A thumb slide under an exoskeleton's arm bar switches the support by tipping a small see-saw pawl. The part between slide and pawl is yours: it rides along the pawl's underside, pushed up by a spring, and holds the slide at either end of its 9 mm travel.

- The slide has a 6.5 mm bore, 5.5 deep, open at the top.
- The spring stands on the bore's floor. It is 4.5 mm outside, 5.2 long when fitted, and pushes with about 10 N.
- The pawl is hardened steel, 6 wide. At rest its track is 1.5 mm above the bore's mouth, measured on the bore's axis. From either end of the travel the track slopes down 13 degrees to a crest, which pushes the part down by 0.7 mm.

It runs dry, in some dust, a few dozen times a day. We need 400 a year.

It rubs on hardened steel without grease, so phosphor bronze suits it: the cheap little part wears and the pawl does not.

The depth of the bore is the difficulty. A plain plug on top of a spring 5.2 long would have only 0.3 mm of guide in the bore, so the part is a cup turned upside down over the spring. The crown is 1.6 thick and the inside 4.7 mm, just wide enough for the spring.

Overall it is 6.4 across and 5.5 long. The sloping track touches the crown beside its middle, so at rest the part's top is 1.3 mm above the bore's mouth. The other 4.2 mm is inside the bore, which keeps it upright while the pawl pushes sideways. Its rim is then 1.3 above the floor, so the 0.7 mm dip at the crest never bottoms it.

The crown's edge is rounded to 2.5 mm. It meets the 13 degree slopes on this round and climbs the crest without a corner digging in. It is turned from bar, and the cup is drilled in a second chucking. The last cut there needs a flat-ended drill: the point of an ordinary one is 1.4 mm long and would leave only 0.2 mm of the crown.

The part in FreeCAD (millimetres):

```python
"""Switch plunger. z points up from the top of the crown, which at rest is 1.3 above the mouth of the slide's bore."""

import math
import FreeCAD as App
import Part
from FreeCAD import Vector

PLUNGER_D = 6.4
PLUNGER_L = 5.5
PLUNGER_ROUND = 2.5
PLUNGER_CROWN = 1.6

PLUNGER_R = PLUNGER_D / 2

round_start = Vector(PLUNGER_R - PLUNGER_ROUND, 0, 0)
round_mid = Vector(
    PLUNGER_R - PLUNGER_ROUND + PLUNGER_ROUND * math.cos(math.pi / 4),
    0,
    -PLUNGER_ROUND + PLUNGER_ROUND * math.sin(math.pi / 4),
)
round_end = Vector(PLUNGER_R, 0, -PLUNGER_ROUND)

crown = Part.Arc(round_start, round_mid, round_end).toShape()
sides = Part.makePolygon([
    round_end,
    Vector(PLUNGER_R, 0, -PLUNGER_L),
    Vector(2.35, 0, -PLUNGER_L),
    Vector(2.35, 0, -PLUNGER_CROWN),
    Vector(0, 0, -PLUNGER_CROWN),
    Vector(0, 0, 0),
    round_start,
])
profile = Part.Face(Part.Wire([crown] + sides.Edges))

result = profile.revolve(Vector(0, 0, 0), Vector(0, 0, 1), 360)
Part.show(result)
```
